Pliers need a light spring on each handle to help push the handles apart. The two springs press on each other at the tool's centre line. Datum: pivot at (0, 0), x towards the handle end, y = 0 the centre line with the tool shut.

- Handle core: steel, its inner edge an arc of 169 mm radius about (100, −150).
- Seat: a groove 4.4 mm wide in the elastomer grip, along that edge from 109° to a closed end at 105°. The grip presses the spring against the steel. Entry is from the pivot side, and the spring must not work back out.
- Contact: 22.7 mm from the pivot with the tool open, when the centre line lies 12° below the x axis. Closing swings the free end 11.5° back towards the handle.
- Force at the contact: about 0.6 N open and 2 N shut.
- Oil and damp.
- 40,000 a year.

A strip 4 mm wide and 0.3 mm thick suits the low force and the narrow groove. The free part is 27 mm long, so its rate is about 0.26 N/mm. At 2 N the bending stress is 2 × 27 / 0.06 = 900 MPa, which calls for hard-rolled spring strip. Stainless 301 also stands the damp.

At this quantity it is stamped and bent in a progressive die; a 1.5 mm hole in the root pilots the strip.

The root lies along the steel's inner edge. Two teeth on each side widen it to 5.2 mm, so they bite into the sides of the 4.4 mm groove. Their ramps face the groove's closed end and their steep backs resist pulling out.

The strip leaves the root in a 6 mm bend. A second bend, of 2 mm radius, turns the end into a short lip along the open tool's centre line, so that the springs meet on smooth faces and not on cut edges.

The program draws the strip free, with its knee bent by 20°. A knee of 15° would only just reach the centre line of the open tool. It would not press at all there, and shut, after 5.4 mm of travel, with only 5.4 × 0.26 = 1.4 N. The further 5° move the free end by 2.3 mm and give 2.3 × 0.26 = 0.6 N open and 7.7 × 0.26 = 2 N shut.

CAD program (FreeCAD, mm):

```python
"""Leaf spring, drawn free; the open tool already bends it back by 5 degrees."""

import math

import FreeCAD as App
import Part
from FreeCAD import Vector

OPENING = 24  # degrees by which the handles open; the open tool's centre line lies at half of it
LEAF_T, LEAF_W = 0.3, 4
LEAF_X, LIP_L, LIP_R = 22.7, 1.2, 2
KNEE_AT = 109
ROOT_SPAN = 4
BOW_R = 6
LEAF_PRELOAD = 5  # degrees by which the knee is bent further than the strip lies in the open tool
TOOTH_L, TOOTH_H, TOOTH_CREST, TOOTH_PITCH, PILOT_D = 2, 0.6, 0.4, 6, 1.5
TANG_CENTRE = (100, -150)
TANG_R = 169


def polar(length, angle):
    return Vector(length * math.cos(math.radians(angle)), length * math.sin(math.radians(angle)), 0)


def bow(angle, out=0):
    """A point so far outside the tang's inner edge."""
    return polar(TANG_R + out, angle) + Vector(*TANG_CENTRE)


LEAF_KNEE, LEAF_END = bow(KNEE_AT, -LEAF_T / 2), bow(KNEE_AT - ROOT_SPAN, -LEAF_T / 2)
OPEN_TIP = polar(LEAF_X, -OPENING / 2) + polar(LEAF_T / 2, 90 - OPENING / 2)  # where the open tool holds the tip
REACH = OPEN_TIP - LEAF_KNEE
LEAF_TIP = LEAF_KNEE + polar(REACH.Length, math.degrees(math.atan2(REACH.y, REACH.x)) + LEAF_PRELOAD)
ROOT = App.Placement(
    (LEAF_KNEE + LEAF_END) * 0.5,
    App.Rotation(LEAF_END - LEAF_KNEE, Vector(0, 0, -1), polar(1, KNEE_AT - ROOT_SPAN / 2), "ZXY"),
)


def bend(before, corner, after, radius):
    """The arc that rounds a corner."""
    u, v = (before - corner).normalize(), (after - corner).normalize()
    half = u.getAngle(v) / 2
    setback = radius / math.tan(half)
    middle = corner + (u + v).normalize() * (radius / math.sin(half) - radius)
    return Part.Arc(corner + u * setback, middle, corner + v * setback)


def leaf_line():
    """The middle of the strip, from its root to its lip."""
    lip_end = LEAF_TIP - polar(LIP_L, LEAF_PRELOAD - OPENING / 2)
    knee = bend(LEAF_END, LEAF_KNEE, LEAF_TIP, BOW_R).toShape()
    lip = bend(LEAF_KNEE, LEAF_TIP, lip_end, LIP_R).toShape()
    knee_start, knee_end = knee.Vertexes[0].Point, knee.Vertexes[-1].Point
    lip_start, lip_bend_end = lip.Vertexes[0].Point, lip.Vertexes[-1].Point
    # an arc's edge may run either way round
    if knee_start.distanceToPoint(LEAF_END) > knee_end.distanceToPoint(LEAF_END):
        knee_start, knee_end = knee_end, knee_start
    if lip_start.distanceToPoint(lip_end) < lip_bend_end.distanceToPoint(lip_end):
        lip_start, lip_bend_end = lip_bend_end, lip_start
    return Part.Wire(
        [
            Part.makeLine(LEAF_END, knee_start),
            knee,
            Part.makeLine(knee_end, lip_start),
            lip,
            Part.makeLine(lip_bend_end, lip_end),
        ]
    )


def leaf_teeth():
    """Two barbs along one edge of the root: they slide into the sleeve's groove and bite into its sides."""
    tooth = [(0, 0), (0, TOOTH_H), (TOOTH_CREST, TOOTH_H), (TOOTH_L, 0)]
    return [(x + (k * TOOTH_PITCH - TOOTH_L) / 2, y + LEAF_W / 2) for k in (-1, 1) for x, y in tooth]


out, side = polar(LEAF_T / 2, KNEE_AT - ROOT_SPAN / 2), Vector(0, 0, LEAF_W / 2)
corners = [LEAF_END + out + side, LEAF_END + out - side, LEAF_END - out - side, LEAF_END - out + side]
leaf = leaf_line().makePipeShell([Part.makePolygon(corners + corners[:1])], True, False)

outline = [(x, -y) for x, y in leaf_teeth()] + leaf_teeth()[::-1]
teeth = Part.Face(Part.makePolygon([Vector(x, y, -LEAF_T / 2) for x, y in outline + outline[:1]]))
teeth = teeth.extrude(Vector(0, 0, LEAF_T))
teeth.Placement = ROOT

pilot = Part.makeCylinder(PILOT_D / 2, 2 * LEAF_T, Vector(0, 0, -LEAF_T))  # the die's pilot hole
pilot.Placement = ROOT

result = leaf.fuse(teeth).cut(pilot).removeSplitter()
Part.show(result)
```
